Two half shells of 3 mm sheet make a round cover, 440 mm in outside radius and 460 mm high. They meet at two upright seams with a 2 mm gap. Please design the piece that joins them at each seam, from inside.

Heights count from the shells' lower edge. Each shell has 7.5 mm holes for M6 x 10 button-head screws, 3 degrees from the seam's middle, at 240 and 435 mm. A cast lug fills the inside of the seam up to 35 mm. Once the second shell is on, nobody can reach inside, so the screws are driven from outside only. The joint sees vibration, people leaning on the cover, and hosing down. We need 600 a year.

Since nothing inside can be reached, the threads have to be in the strap itself. That sets its thickness. Tapped in 3 mm sheet, an M6 screw would hold by three threads; in 6.35 mm S235 it has six. The 10 mm screw passes the shell and the full strap. It clamps only 3 mm of sheet, so tightening alone wouldn't keep vibration from working it loose: each screw goes in with medium-strength thread locker on its thread. A hex key still undoes it from outside, and it takes fresh locker when it goes back.

The blank is laser-cut, pressed in a die to the shells' inside radius of 437 mm, then drilled and tapped in a jig and powder-coated with its threads plugged. It is too short across the bend for plate rolls, and needs a bow of only 1.3 mm. Pressed to that radius it lies flat against both shells and lines up their edges.

It spans 9 degrees, or 69 mm, which leaves 11 mm from each hole's middle to the edge. It is 400 mm long and reaches from 50 to 450 mm, so it clears the lug and backs nearly the whole seam.

CAD program (FreeCAD, mm):

```python
"""Drum strap."""

import math
import FreeCAD as App
import Part
from FreeCAD import Vector

DRUM_RADIUS = 440
DRUM_SHEET = 3.04
DRUM_SCREW_SPREAD = 3
STRAP, STRAP_SCREWS = (9, 180, 580, 6.35), (370, 565)  # inside each seam: angle, from z, to z, thickness; heights of its screws. Heights here count from the floor, 130 under the shells' lower edge


def polar(radius, angle, centre=(0, 0)):
    return centre[0] + radius * math.cos(math.radians(angle)), centre[1] + radius * math.sin(math.radians(angle))


def band(inner, outer, z0, z1):
    """The half section of a ring, from its diameters."""
    corners = [(inner / 2, z0), (inner / 2, z1), (outer / 2, z1), (outer / 2, z0), (inner / 2, z0)]
    return Part.Face(Part.makePolygon([Vector(r, 0, z) for r, z in corners]))


def tapped_through(at, along, size, length):
    """A hole from the point at, along a way. Threads are plain, at the major diameter."""
    at, along = Vector(*at), Vector(*along)
    return Part.makeCylinder(size / 2, length + 2, at - along, along)


DRUM_INSIDE = DRUM_RADIUS - DRUM_SHEET
STRAP_HOLES = [tapped_through((*polar(DRUM_INSIDE, a), z - STRAP[1]), (*polar(-1, a), 0), 6, STRAP[3]) for a in (-DRUM_SCREW_SPREAD, DRUM_SCREW_SPREAD) for z in STRAP_SCREWS]


def make_drum_strap():
    """Joins the two shells into a ring; about +x, standing on z = 0, which lies 50 above the shells' lower edge. Its screws are set with thread locker."""
    angle, low, high, thick = STRAP
    section = band(2 * (DRUM_INSIDE - thick), 2 * DRUM_INSIDE, 0, high - low)
    strap = section.revolve(Vector(0, 0, 0), Vector(0, 0, 1), angle)
    strap.rotate(Vector(0, 0, 0), Vector(0, 0, 1), -angle / 2)
    return strap.cut(STRAP_HOLES)


result = make_drum_strap()
Part.show(result)
```
